The carriage of an enclosed slide needs a lid over its table, its dust strip and the rollers. Heights are from the slide's base, plan sizes from the carriage's middle, across by along.

- Six load pads, 10.5 square, tops at 74, at ±32.5 by 0 and ±30. The load plate rests on them and must not touch the lid.
- Table rails: top at 71.7, sides at ±37.75, M2.5 threads at ±32.5 by ±15.5.
- Rollers: centred ±47 along, tops at 67.8; their arms, out to ±30 and 67.2 high, end at ±50.2.
- Grease nipples: middle of each side, height 64, must stay reachable.
- Fixed side covers below: top at 60.4.
- In an overrun the lid's ends pass over strip clamps 48 wide, top at 61.3, with screw heads at ±16.5 up to 63.

The slide may be 90 wide. No load but handling; 1,000 a year.

The lid rests on the rails, so a 1.8 mm wall puts its top at 73.5 and the pads stand 0.5 mm proud through windows 0.3 mm larger all round. The load goes to metal only.

The flat top is 80 mm long. Beyond it two noses slope down over the rollers to 68 at the ends, for 108 mm in all. The rim is at 61, 0.6 mm above the fixed side covers.

Notches in the end rims pass the strip clamps, with deeper ones for their screw heads, each with 0.4 mm to spare. A 15 mm notch in each side leaves the grease nipple open to a gun.

Four countersunk M2.5 screws lie flush under the load plate.

It is moulded in ABS with 1 degree of draft. All notches open at the rim, so the core forms them with the inside, and the mould needs no slides.

The part in build123d (millimetres):

```python
"""Carriage cover."""

import math
from build123d import *

CLEAR = {2.5: 2.9, 3: 3.4, 4: 4.5, 5: 5.5}
BUTTON_HEAD = {2.5: (4.7, 1.4), 3: (5.7, 1.65)}  # ISO 7380: head, height
FLAT_HEAD = {2.5: 5.6, 3: 6.72}  # ISO 10642
DRAFT = 1  # degrees, on mouldings
STRIP_Z = 60
STRIP_T = 0.1
CLAMP_W = 48
CLAMP_T = 1.21
CLAMP_X = 16.5
PAD = 10.5
PAD_X = 32.5
PAD_PITCH = 30
TABLE_Z = 61
COVER_W, COVER_FLAT, COVER_L, COVER_TIP_W = 80, 80, 108, 60
COVER_TOP, COVER_TIP_Z, COVER_WALL, COVER_EDGE = 73.5, 68, 1.8, 0.5
COVER_GAP, COVER_SCREW_Y, COVER_NOTCH = 0.3, 15.5, 15
RAIL_Z = COVER_TOP - COVER_WALL
CLAMP_PLAY = 0.4  # in an overrun the noses pass over the strip clamps and their screws


def tan(degrees):
    return math.tan(math.radians(degrees))


def four(a, b):
    return [(a, b), (-a, b), (-a, -b), (a, -b)]


SIDES = (1, -1)
TAPPED_PADS = four(PAD_X, PAD_PITCH)
DOWEL_PADS = [(s * PAD_X, 0) for s in SIDES]
COVER_SCREWS = four(PAD_X, COVER_SCREW_Y)
Z = Vector(0, 0, 1)
DOWN = (Align.CENTER, Align.CENTER, Align.MAX)


def mirrored(half):
    """A whole outline from the corners (x, y, radius) of its right half."""
    return half + [(-x, y, r) for x, y, r in reversed(half)]


def facing(normal, points):
    """Places for holes in a face with this outward normal."""
    return Locations(*[Plane(p, z_dir=normal).location for p in points])


def sunk(size, d):
    """A 90 degree chamfer or countersink, size across, at the mouth of a hole d."""
    Cone(d / 2, size / 2, (size - d) / 2, align=DOWN, mode=Mode.SUBTRACT)


def bored(d, depth, lead=0):
    Cylinder(d / 2, depth, align=DOWN, mode=Mode.SUBTRACT)
    if lead:
        sunk(d + 2 * lead, d)


def carriage_cover_body(wall=0):
    """The outside of the carriage cover, or with a wall the room in it. The rim is z = 0."""
    height, tip = COVER_TOP - TABLE_Z, COVER_TIP_Z - TABLE_Z
    slope = (height - tip) / ((COVER_L - COVER_FLAT) / 2)
    crease = COVER_FLAT / 2 - wall * math.tan(math.atan(slope) / 2)
    with BuildPart() as body:
        with BuildSketch():
            Polygon(*[c[:2] for c in mirrored([(COVER_TIP_W / 2, -COVER_L / 2, 0), (COVER_W / 2, -COVER_FLAT / 2, 0),
                                               (COVER_W / 2, COVER_FLAT / 2, 0), (COVER_TIP_W / 2, COVER_L / 2, 0)])], align=None)
            offset(amount=height * tan(DRAFT) - wall, kind=Kind.INTERSECTION)
        extrude(amount=height - wall, taper=DRAFT)
        with BuildSketch(Plane.YZ):  # the two sloped noses
            for s in SIDES:
                Polygon(*[(s * crease, height - wall), (s * COVER_L, height - wall - slope * (COVER_L - crease)), (s * COVER_L, height - wall)][::s], align=None)
        extrude(amount=COVER_W, both=True, mode=Mode.SUBTRACT)
        fillet(body.edges().filter_by(lambda e: e.center().Z > 1), COVER_EDGE)
    return body.part


def carriage_cover_room():
    """The room in the carriage cover, with the notches that leave the grease nipples free, and those for the strip clamps."""
    clamp_top = STRIP_Z + STRIP_T + CLAMP_T + CLAMP_PLAY - TABLE_Z
    head, head_h = BUTTON_HEAD[3]
    with BuildPart() as room:
        add(carriage_cover_body(COVER_WALL))
        with BuildSketch():
            Rectangle(COVER_W + 4, COVER_NOTCH)
        extrude(amount=RAIL_Z - TABLE_Z, taper=DRAFT)
        with BuildSketch():
            Rectangle(CLAMP_W + 2 * CLAMP_PLAY, COVER_L + 4)
        extrude(amount=clamp_top, taper=DRAFT)
        with BuildSketch():
            with GridLocations(2 * CLAMP_X, 0, 2, 1):
                Rectangle(head + 2 * CLAMP_PLAY, COVER_L + 4)
        extrude(amount=clamp_top + head_h, taper=DRAFT)
    return room.part


with BuildPart() as cover:
    add(carriage_cover_body())
    add(carriage_cover_room(), mode=Mode.SUBTRACT)
    with BuildSketch(Plane.XY.offset(RAIL_Z - TABLE_Z)):
        with Locations(*TAPPED_PADS, *DOWEL_PADS):
            RectangleRounded(PAD + 2 * COVER_GAP, PAD + 2 * COVER_GAP, 0.6)
    extrude(amount=COVER_WALL, taper=-DRAFT, mode=Mode.SUBTRACT)
    with facing(Z, [(x, y, COVER_TOP - TABLE_Z) for x, y in COVER_SCREWS]):
        bored(CLEAR[2.5], COVER_WALL)
        sunk(FLAT_HEAD[2.5], CLEAR[2.5])

result = cover.part
```
